The battery of a powered prosthesis is worn on the leg tube, above the foot. We need the piece between the two.

The tube is 30 mm in diameter and upright. The pack is a sealed case of 42 x 60 x 76 mm, standing on its 42 x 60 end, with upright corners of 8 mm radius and a mass of 320 g. One of its 60 mm wide faces looks at the tube. Its leads leave the opposite face between the two straps, 44 mm above the pack's own bottom, and that place must stay open.

Two hook-and-loop straps, 20 mm wide and with a non-slip back, go round pack and tube together; their lower edges are 20 and 52 mm above the bottom of this piece. The pack must not slide down or rock on the tube in walking, and should come off without tools. Trousers go over it. Rain and sweat. 12 a year.

The straps carry the pull, so this piece only has to give the pack a floor and the tube a seat. It is printed in PA12, which suits one curved shape at a dozen a year and stands sweat.

The pack stands in a cup with a 2 mm floor and 2 mm walls, 14 mm high outside, with 0.3 mm of play all round. The outer face stays open above it for the leads.

The back runs the full 78 mm height, so both straps nip it between pack and tube. Its saddle has the tube's 15 mm radius and is 8 mm deep, which stops the pack from rocking sideways. It can't stop the pack from sliding down the tube or turning round it; that is left to the straps, whose non-slip backs grip the tube. The back is 3 mm thick behind the tube and 11 mm beside it. Its flanks fall away at 35 degrees, and the straps' straight run from pack to tube at 28, so the straps pass clear of the flanks and no corner shows under trousers. A 0.6 mm chamfer on the cup's rim leads the pack in.

The part in CadQuery (millimetres):

```python
"""Battery tray. The pack is taped into its cup, and its back is a saddle for the leg tube. Two straps go round pack and tube, and draw both against it"""

from math import radians, tan
import cadquery as cq

PACK = (42, 60, 76)
PACK_R = 8
TRAY_WALL, TRAY_PLAY, TRAY_LEAD_IN, TRAY_SILL, TRAY_BACK = 2, 0.3, 0.6, 14, (3, 11)  # its back is so thick under the tube, and beside it
TUBE_D, TRAY_FLANK = 30, 35  # the saddle fits the standard 30 mm prosthetic leg tube

TRAY_SEAT = -PACK[0] / 2 - TRAY_PLAY


def room(z, gap):
    """The pack's room at a gap from it, as high as the sill."""
    outline = cq.Sketch().rect(PACK[0] + 2 * gap, PACK[1] + 2 * gap).vertices().fillet(PACK_R + gap)
    return cq.Workplane("XY", origin=(0, 0, z)).placeSketch(outline).extrude(TRAY_SILL)


half, tip, flank = PACK[1] / 2, TRAY_SEAT - TRAY_BACK[1], radians(TRAY_FLANK)
knee = PACK_R - PACK[0] / 2 - PACK_R * tan(flank / 2)
tip_y = half - (knee - tip) * tan(flank)
seat_y = half - (knee - TRAY_SEAT) * tan(flank)

back = (
    cq.Workplane("XY")
    .polyline([(tip, tip_y), (tip, -tip_y), (TRAY_SEAT, -seat_y), (TRAY_SEAT, seat_y)])
    .close()
    .extrude(TRAY_WALL + PACK[2])
    .edges("|Z and <X")
    .fillet(TRAY_WALL)
)
part = back.union(room(0, TRAY_PLAY + TRAY_WALL)).cut(room(TRAY_WALL, TRAY_PLAY))

# the lead-in goes round the rim of the sill, but not along the back
part = (
    part.faces("|Z")
    .faces(">Z[-2]")
    .edges()
    .filter(lambda e: e.Center().x > -PACK[0] / 2)
    .chamfer(TRAY_LEAD_IN)
)

tube = (
    cq.Workplane("XY", origin=(TRAY_SEAT - TRAY_BACK[0] - TUBE_D / 2, 0, 0))
    .circle(TUBE_D / 2)
    .extrude(TRAY_WALL + PACK[2])
)
result = part.cut(tube)
```
